- Surrounds the tip cone of a hand pipette and pushes the disposable tip off. Heights are from the cone's lower end.
- Tip: collar 6.4 mm outside, top at 7 mm. Of 5.5 mm travel at least 4.5 mm must push it.
- Cone inside, diameters: 5.3 mm at height 8, 5.9 at 28, 8.3 at 58, 11.5 at 70, and finger ribs of 17.2 from 76 to 86.2.
- Driving collar: ring underside at 100.5, up to 22 mm across. Its 18.9 mm spigot hangs down inside, with two sprung barbs, 19.9 mm across at 94.5.
- Housing: 22.6 mm opening at 87, through which the sleeve slides.
- Load: 45 N downward.
- Users pull it off downward by hand, with 10 to 20 N, and push it on again at any angle.
- Autoclave, 121 °C for 20 minutes; wiping with 70 % ethanol.
- 20,000 a year.

It must bear 121 °C and snap on and off by hand. Polypropylene does both, and it is injection moulded over one long core.

The lower end stands at height 8, 1 mm above the seated tip, which leaves 4.5 mm of push. Its bore of 5.8 mm clears the cone but is smaller than the tip's 6.4 mm collar. The overlapping ring takes 45 / 6.1 = 7.4 MPa in a hard stab.

Walls are 1 mm thick and follow the cone, from 7.8 mm outside at the tip to 22.2 mm at the top. Even the narrow end carries the stab at only 45 / 21 = 2.1 MPa. In the housing's opening 0.2 mm remains all round.

Near the top a band of 19.1 mm bore runs right round the inside. The barbs catch 0.4 mm under it, so the angle does not matter, and its sloping lower edge lets them slip out when pulled. The band is stripped off the core, stretching 0.49 / 9.55 = 5 %, which polypropylene allows.

The part in FreeCAD (millimetres):

```python
"""Ejector sleeve."""

import math

import FreeCAD as App
import Part
from FreeCAD import Vector

BARB = 0.4
LEAD_IN = 0.6
SLEEVE = [(3.9, 9), (4.2, 21), (4.65, 36), (5.3, 50), (6.15, 61), (7.9, 68), (9.8, 75.3), (10.7, 82), (10.95, 87)]
SLEEVE_END, SLEEVE_TOP, SLEEVE_R, SLEEVE_WALL = 8, 100.5, 11.1, 1
LATCH_Z = 95.2
SPIGOT_R = 9.45

r, wall, band = SLEEVE[0][0], SLEEVE_WALL, SPIGOT_R + 0.1

outer_points = [Vector(x, 0, z) for x, z in SLEEVE]
inner_points = [Vector(x - wall, 0, z) for x, z in SLEEVE]
outside, inside = Part.BSplineCurve(), Part.BSplineCurve()
outside.interpolate(outer_points)
inside.interpolate(inner_points)

top = Part.makePolygon([
    outer_points[-1],
    Vector(SLEEVE_R, 0, SLEEVE_TOP - LEAD_IN),
    Vector(SLEEVE_R - 0.35, 0, SLEEVE_TOP),
    Vector(band + 0.5, 0, SLEEVE_TOP),
    Vector(band + 0.08, 0, SLEEVE_TOP - 1),
    Vector(band, 0, LATCH_Z - 0.2),
    Vector(band + BARB + 0.09, 0, LATCH_Z - 0.7),  # the barbs catch under this band at any angle
    inner_points[-1],
])

tip = Vector(r - 0.6, 0, SLEEVE_END)
end = Part.makePolygon([inner_points[0], Vector(r - wall - 0.02, 0, SLEEVE_END), tip])

# rounded nose of radius 1.2, bulging outwards
nose_r = 1.2
chord = outer_points[0] - tip
sagitta = nose_r - math.sqrt(nose_r**2 - (chord.Length / 2)**2)
outward = Vector(chord.z, 0, -chord.x).normalize()
nose = Part.Arc(tip, (tip + outer_points[0]) * 0.5 + outward * sagitta, outer_points[0])

profile = Part.Wire([outside.toShape()] + top.Edges + [inside.toShape()] + end.Edges + [nose.toShape()])
result = Part.Face(profile).revolve(Vector(0, 0, 0), Vector(0, 0, 1), 360)
Part.show(result)
```
